An air gripper has two opposed jaws that swing on pivots and carry the user's fingers. Positions are from the pivot axis with the jaw level.

- Pivot: a 7.96 mm pin fixed in the jaw, 28.5 mm from the gripper's centre plane.
- Drive: a 5 x 18 mm pin fixed in the jaw, 21 mm inward and level with the pivot. A driver plate, 9 mm thick, 24 mm long and centred in the gripper, acts on its middle with up to 355 N.
- Swing: 5° inward to 20.3° open. The jaws must not touch each other.
- Walls 19.05 mm apart guide the flanks. The block's underside is 11.4 mm above the pivot.
- Finger face: at most 25 mm below the pivot. Centred there, two #10-32 screws 12.7 mm apart lengthwise and two 4 mm dowels 10 mm apart across.
- Load from the work: 105 N at 50 mm below the face, or 355 N at the face.
- Fingers are changed weekly; oil mist, dust.
- 1,600 a year.

Weekly finger changes wear threads, so the jaw is steel: 42CrMo4 bar bought at 30 HRC, which needs no heat treatment that could distort it after milling. It is blackened against rust.

It is a plain bar, 48.5 x 29 x 18.9 mm. The ground flanks leave 0.15 mm in the channel. The finger face lies 21 mm below the pivot, inside the limit, to keep the lever short. The back is 8 mm above it; with the jaw closed, its inner corner rises to 10.2 mm and clears the block by 1.2 mm. The inner end, 26 mm from the pivot, stays 0.8 mm off the centre plane.

That end is forked, 9.4 mm wide and 12 mm deep, to straddle the driver. Each cheek is 4.75 mm thick and holds one end of the drive pin. Both pin holes are 0.02 mm under size for a press fit, and are reamed from one zero to keep the 21 mm arm true.

CAD program (FreeCAD, mm):

```python
"""Jaw. Origin: on the pivot's axis, midway between the flanks."""

from math import radians, tan
import FreeCAD as App
import Part
from FreeCAD import Vector

FINGER_THREAD = (4.83, 25.4 / 32, 4.05, 5.4)  # #10-32 UNF
DRILL_POINT = 140
TAP_RUNOUT = 3  # pitches of drilled hole beyond a blind thread
REAM_STOCK, REAM_RUNOUT = 0.2, 0.8  # on the diameter; drilled beyond the reamer
EDGE_BREAK, LEAD_IN = 0.3, 0.5
PRESS, ROOT_R = 0.02, 0.5  # interference of the pressed pins; radius at the root of the jaws' forks
BLOCK_W = 44.45
DOWEL_D, DOWEL_DEPTH, DOWEL_MOUTH = 4, 6, 4.4  # H7, for ISO 8734 dowels
WALL_T = 12.7
CHANNEL = BLOCK_W - 2 * WALL_T
BUSH_BORE_D = 8
PIVOT_D = BUSH_BORE_D - 0.04
PIVOT_HOLE_D = PIVOT_D - PRESS  # 5/16 in reamer
JAW_W, JAW_H = CHANNEL - 0.15, 29  # the ground flanks run between the hard-anodised walls
JAW_OUT, JAW_IN, JAW_BACK = 22.5, 26, 8  # from the pivot to the outer end, the inner end and the back
JAW_FACE = JAW_H - JAW_BACK  # from the pivot to the finger face
FINGER_PITCH, FINGER_DOWEL_PITCH, FINGER_DEPTH = 12.7, 10, 7.5  # under the pivot: screws along, dowels across
ARM = 21  # from pivot to cam pin; level when the jaws are parallel
PIN_D = 5
PIN_HOLE_D = PIN_D - PRESS
DRIVER_T = 9
FORK_W, FORK_DEPTH = DRIVER_T + 0.4, 12
UP = Vector(0, 0, 1)


def point_length(d):
    """Length of a drill's point."""
    return d / 2 / tan(radians(DRILL_POINT / 2))


def flat_hole(part, d, depth, mouth, direction):
    return part.cut(Part.makeCylinder(d / 2, depth, mouth, direction))


def countersink(part, d, mouth, direction):
    return part.cut(Part.makeCone(d / 2, 0, d / 2, mouth, direction))


def drilled_hole(part, d, depth, mouth, direction):
    part = flat_hole(part, d, depth, mouth, direction)
    return part.cut(Part.makeCone(d / 2, 0, point_length(d), mouth + direction * depth, direction))


def tapped_hole(part, thread, depth, position, direction):
    major, pitch, drill, mouth = thread
    part = drilled_hole(part, drill, depth + TAP_RUNOUT * pitch, position, direction)
    part = flat_hole(part, major, depth, position, direction)
    return countersink(part, mouth, position, direction)


def dowel_hole(part, position, direction, d=DOWEL_D):
    part = drilled_hole(part, DOWEL_D - REAM_STOCK, DOWEL_DEPTH + REAM_RUNOUT, position, direction)
    part = flat_hole(part, d, DOWEL_DEPTH, position, direction)
    return countersink(part, DOWEL_MOUTH, position, direction)


def edges_at(part, width):
    """The edges that lie in the two planes at half of a width in front and behind."""
    return [edge for edge in part.Edges if abs(abs(edge.CenterOfMass.y) - width / 2) < 0.001]


jaw = Part.makeBox(JAW_IN + JAW_OUT, JAW_W, JAW_H, Vector(-JAW_IN, -JAW_W / 2, -JAW_FACE))
jaw = jaw.makeChamfer(EDGE_BREAK, edges_at(jaw, JAW_W))

# the fork straddles the driver, and is flared at the mouth
slot = Part.makeBox(2 * FORK_DEPTH, FORK_W, 2 * JAW_H, Vector(-JAW_IN - FORK_DEPTH, -FORK_W / 2, -JAW_H))
slot = slot.makeFillet(ROOT_R, [edge for edge in slot.Edges if edge.BoundBox.ZLength > JAW_H])
flare_r = FORK_W / 2 + LEAD_IN
corners = [
    Vector(-JAW_IN + x * flare_r, y * flare_r, -JAW_H)
    for x, y in ((1, 0), (0, 1), (-1, 0), (0, -1), (1, 0))
]
flare = Part.Face(Part.makePolygon(corners)).extrude(UP * (2 * JAW_H))
jaw = jaw.cut(slot).cut(flare)

for x, d in ((0, PIVOT_HOLE_D), (-ARM, PIN_HOLE_D)):
    jaw = flat_hole(jaw, d, JAW_W, Vector(x, -JAW_W / 2, 0), Vector(0, 1, 0))
    for side in (1, -1):
        jaw = countersink(jaw, d + 2 * EDGE_BREAK, Vector(x, -side * JAW_W / 2, 0), Vector(0, side, 0))

for side in (1, -1):
    jaw = dowel_hole(jaw, Vector(0, side * FINGER_DOWEL_PITCH / 2, -JAW_FACE), UP)
for side in (1, -1):
    jaw = tapped_hole(jaw, FINGER_THREAD, FINGER_DEPTH, Vector(side * FINGER_PITCH / 2, 0, -JAW_FACE), UP)

result = jaw.removeSplitter()
Part.show(result)
```
